- Keeps a gate contact ring electrically apart from the cathode stem it surrounds (20 V), and centres a loose contact disc under that stem.
- Datum: the wafer face on which all of them stand.
- Disc: 52 mm across, from 0 to 1.4 mm. The stem, also 52 mm, continues upward from there.
- Gate ring and the collar above it: bore 56 mm, from 0 to 5.5 mm, where a mica washer closes the space.
- The gate ring is centred by another part and must not be pushed sideways or lifted.
- Temperature: up to 100 K above assembly. Sealed in nitrogen, so nothing may corrode or need care.
- 3,000 a year.

At 20 V almost any plastic insulates; what counts is that it survives the heat and stays inert in a sealed cell. PTFE does, but it grows a lot, and that sets the sizes.

The bore is 52.2 mm, so disc and stem line up within the 0.2 mm play. With a 1.5 mm wall the outside is 55.2 mm. Over 100 K it grows by about 0.7 mm, and the 0.8 mm left inside the 56 mm bore takes that without pressing on the gate ring. A sleeve that filled the gap cold would push on it hot.

It is 5.31 mm long and stops 0.2 mm short of the mica, so it cannot jack the washer up. The shape is a plain ring, turned from tube with a light grip and parted off last. Its neighbours shut it in, so it needs no fixing.

The part in build123d (millimetres):

```python
"""Sleeve."""

from build123d import *

CELL_H = 26
POLE_HEAD = 2
STEM_D = 52
ANODE_H = 11
WAFER_T = 0.54
ANODE_DISC_T = 2.4
PLAY = 0.2  # on the diameter, between pieces that centre each other
SLEEVE_WALL = 1.5
SHEET = 0.4
GATE_T = 0.5
BRAZE = 0.05  # foil in each joint
GATE_INSULATOR_H = 3.5
Z_CATHODE_FLANGE = CELL_H - POLE_HEAD
Z_DIAPHRAGM = Z_CATHODE_FLANGE - BRAZE
Z_GATE_INSULATOR = Z_DIAPHRAGM - SHEET - BRAZE - GATE_INSULATOR_H
Z_GATE = Z_GATE_INSULATOR - BRAZE - GATE_T
Z_WAFER = ANODE_H + ANODE_DISC_T
Z_CATHODE_DISC = Z_WAFER + WAFER_T
STEM_HOLE_D = STEM_D + PLAY
SLEEVE_D = STEM_HOLE_D + 2 * SLEEVE_WALL
SLEEVE_H = Z_GATE - Z_CATHODE_DISC - PLAY
outside = SLEEVE_D
bore = STEM_HOLE_D
height = SLEEVE_H
edge = 0

with BuildPart() as part:
    with BuildSketch():
        Circle(outside / 2)
        if bore:
            Circle(bore / 2, mode=Mode.SUBTRACT)
    extrude(amount=height)
    if edge:
        chamfer(part.edges().filter_by(GeomType.CIRCLE), edge)

result = part.part
```
